Design the shaft that joins propeller and rotor of a drone's outrunner motor. Zero is the motor's mounting face; heights run up the axis.

- Bearings: two, 3 mm bore, inner rings 4.4 mm outside, at 0 to 3 and 8.5 to 11.5 mm. The shaft must slide through them by hand.
- Retention below: a 0.5 mm shim and a DIN 6799 clip of size 2.3, 0.6 mm thick, with 0.15 mm of end play. Nothing may hang lower than 4 mm under zero.
- Rotor bell: aluminium, 5 mm bore from 12.8 to 16.7 mm, fixed for good.
- Propeller: 7 mm hub, 5.1 mm bore, on the bell, clamped by an M5 flanged lock nut 7.1 mm high.
- Speed up to 25,000 rpm, torque 0.096 N m, thrust 8.4 N upward.
- Crashes: a 100 N sideways blow at the hub, 20.2 mm up, must not bend it.
- Volume: 1,200 a year, used in wet grass.

The sideways blow governs. It bends the shaft most at the upper bearing's middle, 10.2 mm below the hub's, where the bore allows only a 2.99 mm journal: 100 x 10.2 / 2.62 mm³ = 390 MPa. Mild steel would bend, so I use stainless 420, hardened, which also resists wet grass. It is turned, then journal and bell seat are ground in one holding to run true.

Above the journal a 4.2 mm neck rests on the upper inner ring alone. A 6.5 mm collar supports the bell from below, so the propeller nut clamps hub and bell against it and torque doesn't hang on the press fit. The bell seat is 0.025 mm oversize.

The M5 thread is 9 mm long and ends level with the nut's top, so it runs right through the nylon ring.

The clip's groove is 2.3 mm across, and its lower wall lies at -1.25 mm: shim, play and clip added up. It is held to ±0.05 mm.

The part in build123d (millimetres):

```python
"""Shaft."""

from build123d import *

SEAT_Z = 16.7
SHAFT_TOP = 30.8
TUBE_TOP = 11.5
BEARING_BORE = 3
PRESS = 0.025
JOURNAL_PLAY = 0.01
BELL_ROOF = 12.8
SHAFT_D, JOURNAL_D, COLLAR_D, COLLAR_T, NECK_D = 5, BEARING_BORE - JOURNAL_PLAY, 6.5, 0.8, 4.2
TIP_CHAMFER = 0.4
SHAFT_END = -2.3
SHIM_T, CLIP_T, GROOVE_D, GROOVE_W = 0.5, 0.6, 2.3, 0.65  # DIN 988 shim, DIN 6799 clip
END_PLAY = 0.15  # between shim and clip, so that the clip never preloads the bearings
LEAD_IN = 0.3
CLIP_Z = -SHIM_T - END_PLAY - CLIP_T  # the groove's wall on which the clip bears


def nearest(sketch, x, y):
    return sketch.vertices().sort_by_distance((x, y, 0))[0]


def outline(corners):
    """A polygon whose corners (x, y, radius) are rounded."""
    with BuildSketch() as shape:
        Polygon(*[corner[:2] for corner in corners], align=None)
        for x, y, *radius in corners:
            if radius and radius[0]:
                fillet(nearest(shape, x, y), radius[0])
    return shape.sketch


def turned(profile):
    """Half a section, (radius, height), in the plane in which it is revolved."""
    return Plane.XZ * outline(profile)


def shaft_profile():
    journal, seat, stud, c = JOURNAL_D / 2, (SHAFT_D + PRESS) / 2, SHAFT_D / 2, LEAD_IN
    groove, collar = CLIP_Z + GROOVE_W, BELL_ROOF - COLLAR_T
    return [(0, SHAFT_END), (journal - c, SHAFT_END), (journal, SHAFT_END + c), (journal, CLIP_Z), (GROOVE_D / 2, CLIP_Z),
            (GROOVE_D / 2, groove), (journal, groove), (journal, TUBE_TOP), (NECK_D / 2, TUBE_TOP), (NECK_D / 2, collar), (COLLAR_D / 2, collar),
            (COLLAR_D / 2, BELL_ROOF), (seat, BELL_ROOF), (seat, SEAT_Z - c), (stud, SEAT_Z), (stud, SHAFT_TOP - TIP_CHAMFER),
            (stud - TIP_CHAMFER, SHAFT_TOP), (0, SHAFT_TOP)]


with BuildPart() as shaft:
    revolve(turned(shaft_profile()), Axis.Z)

result = shaft.part
```
